- 1,200 needed a year, four for each spraying drone.
- Job: close the gap where an arm tube leaves the drone's plastic housing, against spray mist and dust.
- Tube: 35 mm outside diameter, smooth. The ring can be slid on from its end before anything else is fitted.
- Housing: two thin shells meet at the height of the tube's axis, with a 1 mm gap. Each has half of a 42.5 mm round opening, centred on the tube. The walls are 1.5 mm above and 2 mm below, and lean 3° away from the seam.
- Room: a clamp on the tube begins at least 8 mm outside the housing's face.
- Motion: the tube flexes and vibrates slightly in flight. The ring carries no other load.
- Outdoors: sun, water-based crop sprays, daily wiping.

Sealing on both the tube and the shells takes a soft part squeezed between them. The bore is 34.2 mm, so it grips the 35 mm tube by 0.4 mm all round. The neck is 43 mm across as moulded and about 43.7 mm once stretched over the tube, so the two shells close on it with about 0.6 mm of squeeze at the radius. Once squeezed, about 3.8 mm of rubber is left to follow the tube's movement.

The neck reaches 7 mm inward, enough for walls that lean. Outside, a 50 mm flange covers the opening's edge and stops the ring from being pushed in. It is 5 mm thick, so at least 3 mm remain to the clamp. Its outer edge is rounded by 3 mm.

EPDM stands sun and water-based sprays. The ring has no undercut, so a plain two-part mould with a core for the bore makes it. It needs no slit, because it goes on over the tube's end.

The model, in CadQuery:

```python
"""Entry ring. Grips the tube; the two shells close on its neck."""

import cadquery as cq

RING_D = 50
RING_T = 5
RING_NECK = 43
RING_NECK_L = 7
TUBE_D = 35

bore = TUBE_D / 2 - 0.4
result = (
    cq.Workplane("XZ")
    .moveTo(bore, -RING_NECK_L)
    .lineTo(RING_NECK / 2, -RING_NECK_L)
    .lineTo(RING_NECK / 2, 0)
    .lineTo(RING_D / 2, 0)
    .lineTo(RING_D / 2, RING_T - 3)
    .tangentArcPoint((-3, 3), relative=True)
    .lineTo(bore, RING_T)
    .close()
    .revolve(360, (0, 0, 0), (0, 1, 0))
)
```
